- Carries and turns the sample tray of a bench-top carousel. Datum: lower face of the lower bearing, z up.
- Two bearings, 15 × 32 × 9 mm, at z 0 to 9 and 59 to 68, in one housing bore. Their inner rings turn with this part, and each is fitted from its own end.
- Drive wheel: bore 12, z −27 to −4, M5 set screw at z −10.
- Platter hub: bore 12, z 76 to 105, M4 set screw at z 94 on the same side. An M5 screw comes down through the hub's top and reaches z 96.
- Load: about 8 kg of hub, platter and full tray, plus a hand's 50 N at radius 193. Torque 2.5 N m, 5 at peak.
- Damp air and acid drips.
- 80 a year.

Two bearings fitted from opposite ends call for a body that is thickest in the middle. It is 19 mm across from z 9 to 59, and each inner ring is pressed against its shoulder. The journals are 15.005 mm, a light press. Beyond each one the shaft drops to 14.8, so the ring slides freely until its last 9 mm.

Wheel and hub sit on 11.98 mm ends against shoulders at z −4 and 76, which set their heights. Flats 10 mm long and about 1 mm deep take the set screws, so a burr cannot jam the bores. The top has an M5 thread 10 mm deep.

The leaning hand gives 50 × 193 = 9,650 N mm. At the hub's shoulder, on 11.98 mm, that is 57 N/mm², well below the yield of stainless 303. This steel turns easily and stands the drips. It is turned from bar, and the flats are milled.

The part in OpenSCAD (millimetres):

```openscad
// Spindle. It is drawn with z = 0 at its lower end, 27 below the brief's datum;
// the constants give heights above the bench, where that datum is at 76.

$fn = 96;
eps = 0.01;

LEAD = 0.5;
PITCH = 0.8;  // M5
RUN_OUT = 3;  // pitches drilled beyond a blind thread
K5 = 0.005;  // a journal over its bearing's bore
HUB_SET_Z = 170;
BEARING_6002 = [15, 32, 9];
LOWER_BEARING_Z = 76;
BEARING_SPAN = 59;
UPPER_FACE_Z = LOWER_BEARING_Z + BEARING_SPAN + BEARING_6002[2];
JOURNAL = BEARING_6002[0] + K5;
JOURNAL_RELIEF = BEARING_6002[0] - 0.2;
JOURNAL_RAMP = 0.5;
WHEEL_BORE = 12;
HUB_BORE = 12;
SEAT_PLAY = 0.02;
SPINDLE_BODY = 19;
FLAT_DEPTH = 1;
FLAT_LENGTH = 10;
WHEEL_FLAT = WHEEL_BORE / 2 - FLAT_DEPTH;
HUB_FLAT = HUB_BORE / 2 - FLAT_DEPTH;
SPINDLE_Z = 49;
WHEEL_SEAT_Z = 72;
HUB_SEAT_Z = 152;
SPINDLE_TOP = 180;
SPINDLE_THREAD = 10;
WHEEL_SET_Z = 66;

// A hole from the current place down.
module bore(diameter, depth) {
    translate([0, 0, -depth])
        cylinder(d = diameter, h = depth + eps);
}

// A blind thread and its drilled run-out.
module tapped(size, depth) {
    bore(size, depth);
    bore(size - PITCH, depth + RUN_OUT * PITCH);
}

// A half section revolved about z, from [diameter, z] corners.
module turned(profile) {
    rotate_extrude()
        polygon([for (p = profile) [p[0] / 2, p[1]]]);
}

// [diameter, height above the spindle's foot] from one end to the body: seat, relief, ramp and journal.
function spindle_end(bore_size, end, shoulder, bearing) =
    let (
        inward = sign(bearing - end),
        seat = bore_size - SEAT_PLAY,
        face = bearing + inward * BEARING_6002[2]
    )
    [for (p = [
        [seat - 2 * LEAD, end],
        [seat, end + inward * LEAD],
        [seat, shoulder],
        [JOURNAL_RELIEF, shoulder],
        [JOURNAL_RELIEF, bearing - inward * JOURNAL_RAMP],
        [JOURNAL, bearing],
        [JOURNAL, face],
        [SPINDLE_BODY, face]
    ]) [p[0], p[1] - SPINDLE_Z]];

function reversed(list) = [for (i = [len(list) - 1 : -1 : 0]) list[i]];

SPINDLE_ENDS = [
    spindle_end(WHEEL_BORE, SPINDLE_Z, WHEEL_SEAT_Z, LOWER_BEARING_Z),
    spindle_end(HUB_BORE, SPINDLE_TOP, HUB_SEAT_Z, UPPER_FACE_Z)
];

// Each bearing is pressed on from its own end, against the body's shoulder
top = SPINDLE_TOP - SPINDLE_Z;

difference() {
    turned(concat([[0, 0]], SPINDLE_ENDS[0], reversed(SPINDLE_ENDS[1]), [[0, top]]));

    for (flat = [[WHEEL_FLAT, WHEEL_SET_Z], [HUB_FLAT, HUB_SET_Z]])
        translate([flat[0], -HUB_BORE / 2, flat[1] - SPINDLE_Z - FLAT_LENGTH / 2])
            cube([HUB_BORE, HUB_BORE, FLAT_LENGTH]);

    translate([0, 0, top])
        tapped(5, SPINDLE_THREAD);
}
```
